A column turns by hand on a trolley, and its cables allow one full circle. A tongue that turns with the column must push this part aside and be stopped by it, from either direction. Measure from the part's pivot.

- The column's axis is 418 mm away.
- The tongue is 20 mm wide and its tip sweeps a circle of 228 mm radius about that axis.
- Two fixed stops, 25.4 mm long, have their middles 168 mm from the pivot, measured along the part as it lies on them. Their faces are 92.5 mm apart there, each turned 9.4° to the centre line.
- The pivot is a 10 mm shoulder, 16 mm long, which also holds a 2 mm washer.
- The stop must bear 2,000 N m about the column's axis.
- It works under a deck, among flux dust; 40 are needed yearly.

A flat bar-shaped lever is enough, laser-cut from 12.7 mm S235 plate. With the washer it leaves 1.3 mm of play on the 16 mm shoulder, so it swings freely in dust.

The nose reaches 205 mm from the pivot and overlaps the tongue by 15 mm. The force there is 2,000 / 0.22 = 9.1 kN. The lever is 38.1 mm wide and lies flat against either stop at 9.4°, which leaves the tongue room to complete its half turn.

The swung lever slants toward the tongue's tip, which bears on it 191 mm from the pivot. This contact lies 23 mm beyond the stop's middle, so the stop carries 10.3 kN. The bending stress is 9,100 x 23 / 3,073 = 68 MPa, and the pivot carries 1.2 kN. The pivot hole is reamed to 10 mm. Small 2 mm radii keep the nose's sides nearly full length for contact; the pivot end is rounded by 10 mm.

The model, in OpenSCAD:

```openscad
// Slew dog. The clamp bar's tongue swings it aside until it lies on a stop.

$fn = 96;

T13 = 12.7;
DOG_NOSE = 205;
DOG_W = 38.1;

eps = 0.01;
w = DOG_W / 2;
tail = 14;
tail_r = 10;
nose_r = 2;
bore_d = 10;

module outline() {
    hull()
        for (side = [-1, 1]) {
            translate([tail - tail_r, side * (w - tail_r)])
                circle(r = tail_r);
            translate([-DOG_NOSE + nose_r, side * (w - nose_r)])
                circle(r = nose_r);
        }
}

module dog() {
    difference() {
        linear_extrude(height = T13)
            outline();
        translate([0, 0, -eps])
            cylinder(d = bore_d, h = T13 + 2 * eps);
    }
}

dog();
```
